- Frames the battery hatch opening of a survey drone: it stiffens the cut fuselage skin and gives the hatch something to seal and hook on.
- Datum: nose tip, in the flat plane of the opening; y aft, z up from that plane.
- It is bonded inside the fuselage skin, whose half width grows from about 42 mm at y = 32 to nearly 80, and is about 74 at the rear. A cross arch stands with its front face at y = 294.75.
- A foam seal 5 mm wide sits on it at z = -1.5 and presses with 10 kPa.
- The hatch drops in and slides 5 mm aft. Its tongue is 14 mm wide. When closed, its 3 mm stem ends at y = 49.7, and a toe reaches 4.5 mm further aft with its top at z = -4.6.
- Two 3 mm pins at the hatch's rear edge, x = ±45, slide into the arch and hold that end down.
- Two magnets, 10 x 3 mm, sit at x = ±21, y = 48.5.
- A pack 90 mm wide passes through.
- 120 a year.

The opening and its seal lie in one plane, so this is a flat plate: 3 mm birch plywood, laser-cut and varnished. From the seal face at -1.5 its underside comes to -4.5, which leaves the tongue's toe 0.1 mm of clearance.

It is a horseshoe, open at the rear, where the arch closes the frame. The side rails are 11 mm wide, enough for the 5 mm seal while keeping the opening clear for the pack. The front is 26 mm deep because the magnets and the tongue's slot share it.

The slot is 14.8 mm wide and 8.9 long. The whole tongue, 7.5 mm from stem to toe, drops through it and then slides aft until the toe lies 4.1 mm under the wood. The seal pushes up with roughly 30 N in all, centred near y = 150. The rear pins take about 12 N of it into the arch, so the hook and magnets have little to hold: about 18 N. The magnet holes are 10.2 mm, for bonding.

The part in OpenSCAD (millimetres):

```openscad
// Hatch sill. x and y count from the nose tip; z = 0 is the plate's own mid-plane, which lies 3 mm under the plane of the opening.

$fn = 96;

CHORD_Z = 174;  // chord plane of the centre wing, and parting of the two centre shells
NOSE_Y = -416;
NOSE_Z = 149;
FUSELAGE = [  // y, half width, top, keel
    [-400, 32, 172, 129], [-360, 57, 192, 115], [-290, 74, 214, 104], [-200, 83, 233, 96], [-120, 86, 246, 94],
    [-20, 83, 257, 97], [80, 69, 262, 118], [150, 54, 257, 143], [205, 41, 242, 161], [250, 31, 228, 164]];
FULLNESS = [2.2, 2.4];  // of the sections above and below the parting; 2 is an ellipse
ROOT_BLEND = [30, 18];  // reach of the fillets between wing and fuselage, above and below
BODY_WALL = 0.8;
BODY_DRAFT = 3.5;
HATCH_SLOPE = 12.3;
HATCH_LENGTH = 296;
HATCH_GAP = 0.5;
BOND = 0.16;  // line of methacrylate adhesive between two shells, and between a shell and its ribs
SEAM_X = 300;
SEAM_LE = -122;
SEAM_TE = 97;
LE_SWEEP = 22.3;
TE_SWEEP_INNER = 12.5;
THICKNESS = 0.12;  // reflexed section
CAMBER = 0.018;
REFLEX_AT = 0.85;
TE_RADIUS = 0.7;  // of the mould's trailing edge
PLY = 3;
SILL_TOP = -1.5;
SILL_FRONT = 32;
SILL_WIDE = 11;
SILL_BRIDGE = 26;
MAGNET = [10, 3];
HATCH_MAGNETS = [21, 48.5];
HATCH_SLIDE = 5;
TONGUE_Y = 49.7;
TONGUE_WIDE = 14;

function reverse(list) = [for (k = [len(list) - 1 : -1 : 0]) list[k]];

// Cubic from a to b over a step h, with slopes p and q at its ends; t runs from 0 to 1.
function cubic(t, h, a, b, p, q) =
    pow(1 - t, 2) * ((1 + 2 * t) * a + t * h * p) + t * t * ((3 - 2 * t) * b + (t - 1) * h * q);

// A fair curve through the points, which never overshoots them: [xs, ys, slopes].
function batten(xs, ys) =
    let (last = len(xs) - 2,
         steps = [for (k = [0 : last]) xs[k + 1] - xs[k]],
         rates = [for (k = [0 : last]) (ys[k + 1] - ys[k]) / steps[k]])
    [xs, ys, concat(
        [rates[0]],
        [for (k = [1 : last])
            let (p = rates[k - 1], q = rates[k], g = steps[k - 1], h = steps[k])
            p * q > 0 ? 3 * (g + h) / ((2 * h + g) / p + (h + 2 * g) / q) : 0],
        [rates[last]])];

function batten_at(line, x) =
    let (xs = line[0], ys = line[1], slopes = line[2],
         k = min(max(len([for (a = xs) if (a <= x) a]) - 1, 0), len(xs) - 2),
         h = xs[k + 1] - xs[k],
         t = min(max((x - xs[k]) / h, 0), 1))
    cubic(t, h, ys[k], ys[k + 1], slopes[k], slopes[k + 1]);

// The smaller of two values, filleted where they are within reach of each other.
function blend(a, b, reach) = min(a, b) - pow(max(reach - abs(a - b), 0), 3) / (6 * reach * reach);

// Slope at the end of a run, from the steps h and rates d of its three nearest spans.
function end_slope(h, d) =
    let (a = (d[1] - d[0]) / (h[0] + h[1]),
         b = (d[2] - d[1]) / (h[1] + h[2]))
    d[0] - h[0] * a + h[0] * (h[0] + h[1]) * (b - a) / (h[0] + h[1] + h[2]);

// Slopes that keep the curvature continuous from span to span.
function spline_slopes(h, d, last, b, c = 0, k = 1) =
    let (w = k < len(h) ? 2 * (h[k - 1] + h[k]) - h[k] * c : 1,
         rest = k == len(h) ? [last] : spline_slopes(h, d, last,
             (3 * (h[k] * d[k - 1] + h[k - 1] * d[k]) - h[k] * b) / w, h[k - 1] / w, k + 1))
    concat([b - c * rest[0]], rest);

// A smooth curve through the points, each span cut into pieces.
function spline(points, pieces = 8) =
    let (n = len(points) - 1,
         h = [for (k = [0 : n - 1]) norm(points[k + 1] - points[k])],
         d = [for (k = [0 : n - 1]) (points[k + 1] - points[k]) / h[k]],
         m = spline_slopes(h, d, end_slope(reverse(h), reverse(d)), end_slope(h, d)))
    concat(
        [for (k = [0 : n - 1], i = [0 : pieces - 1])
            cubic(i / pieces, h[k], points[k], points[k + 1], m[k], m[k + 1])],
        [points[n]]);

// Leading and trailing edge at x from the middle.
function wing_edges(x) =
    [SEAM_LE + (x - SEAM_X) * tan(LE_SWEEP), SEAM_TE + (x - SEAM_X) * tan(TE_SWEEP_INNER)];

// How far a point lies outside the wing's mould, which is one wall under its outside; z counts from the chord.
function wing_mould(x, y, z) =
    let (edges = wing_edges(x),
         k = 2.6 * (THICKNESS * (edges[1] - edges[0]) / 2 - BODY_WALL),
         lead = edges[0] + BODY_WALL,
         trail = edges[1] - BODY_WALL - TE_RADIUS,
         chord = trail - lead,
         u = min((y - lead) / chord, 1),
         v = max(u, 0),
         off = norm([z - 9.6 * CAMBER * chord * v * (1 - v) * (REFLEX_AT - v), max(y - trail, 0)]),
         square = (k * k * pow(1 - v, 2) + TE_RADIUS * TE_RADIUS) * u,  // of the half thickness
         nose = k * k * (1 - v) * (1 - 3 * v) / chord / 2)
    (off * off - square) / (norm([off, nose]) + sqrt(max(square, 0) + nose * nose));

RISE = [for (row = FUSELAGE) sqrt(row[0] - NOSE_Y)];  // the nose grows as a parabola

function hatch_z(y) = NOSE_Z + (y - NOSE_Y) * tan(HATCH_SLOPE);

// The fuselage's widest line, which droops toward the nose.
function waist_z(y) = blend(CHORD_Z, hatch_z(y), 10);

// One column of the fuselage's rows, less the wall, over the nose's parabola.
function fuselage_line(sizes) = batten(concat([0], RISE), concat([0], [for (size = sizes) size - BODY_WALL]));
function fuselage_at(line, s) = batten_at(line, max(s, 1)) / max(s, 1);

HALF_WIDTH = fuselage_line([for (row = FUSELAGE) row[1]]);
HEIGHT = [
    fuselage_line([for (row = FUSELAGE) row[2] - waist_z(row[0])]),
    fuselage_line([for (row = FUSELAGE) waist_z(row[0]) - row[3]])];

// How far a point lies outside the mould of the centre shells.
function body_mould(x, y, z) =
    let (side = z > waist_z(y) ? 1 : -1,
         shell = side > 0 ? 0 : 1,
         behind = y - NOSE_Y - BODY_WALL,
         n = FULLNESS[shell],
         s = sqrt(max(behind, 0)),
         up = abs(z - waist_z(y)),
         ring = pow(pow(x / fuselage_at(HALF_WIDTH, s), n) + pow(up / fuselage_at(HEIGHT[shell], s), n), 1 / n),
         pod = (ring * ring - behind) / ((ring + s) * ring / max(norm([x, up]), 1e-6) + 1)
             + tan(BODY_DRAFT) * up / (1 + up / 10),
         wing = wing_mould(x, y, max((z - CHORD_Z) * side, 0) * side))
    blend(pod, wing, ROOT_BLEND[shell] * min(1, x / 40 + 0.01));

// How far a point of the hatch's plane lies outside the shell, between two heights over that plane.
function sill_outside(x, y, low, high) =
    max([for (z = [low, high])
        body_mould(x,
            NOSE_Y + y * cos(HATCH_SLOPE) - z * sin(HATCH_SLOPE),
            NOSE_Z + y * sin(HATCH_SLOPE) + z * cos(HATCH_SLOPE))]) + BOND;

// Where sill_outside turns from negative to positive.
function crossing(y, low, high, inside, outside) =
    let (middle = (inside + outside) / 2)
    abs(outside - inside) <= 0.0005 ? middle
    : sill_outside(middle, y, low, high) < 0 ? crossing(y, low, high, middle, outside)
    : crossing(y, low, high, inside, middle);

// One side of a plate that lies in the hatch's plane, between two heights over it.
function sill_edge(front, back, low, high, inset) =
    spline([for (k = [0 : 16])
        let (y = front + (back - front) * pow(k / 16, 1.4))
        [crossing(y, low, high, 0, 95) - inset, y]]);

// A U-shaped plate round the hatch's opening.
module horseshoe(front, back, low, high, wide, bridge) {
    outer = sill_edge(front, back, low, high, 0);
    inner = sill_edge(front + bridge, back, low, high, wide);
    half = concat(outer, reverse(inner));
    polygon(concat(half, [for (p = reverse(half)) [-p[0], p[1]]]));
}

ARCH_Y = HATCH_LENGTH + HATCH_GAP / 2;  // under the seam
MAGNET_AT = [for (way = [1, -1]) [way * HATCH_MAGNETS[0], HATCH_MAGNETS[1]]];
low = SILL_TOP - PLY;
back = ARCH_Y - PLY / 2;
slot = [PLY + HATCH_SLIDE + 0.5, 0.4];

linear_extrude(height = PLY, center = true)
    difference() {
        horseshoe(SILL_FRONT, back, low, low + PLY, SILL_WIDE, SILL_BRIDGE);
        for (at = MAGNET_AT)
            translate(at)
                circle(r = MAGNET[0] / 2 + 0.1);
        translate([-TONGUE_WIDE / 2 - slot[1], TONGUE_Y - slot[0]])
            square([TONGUE_WIDE + 2 * slot[1], slot[0] + slot[1]]);
    }
```
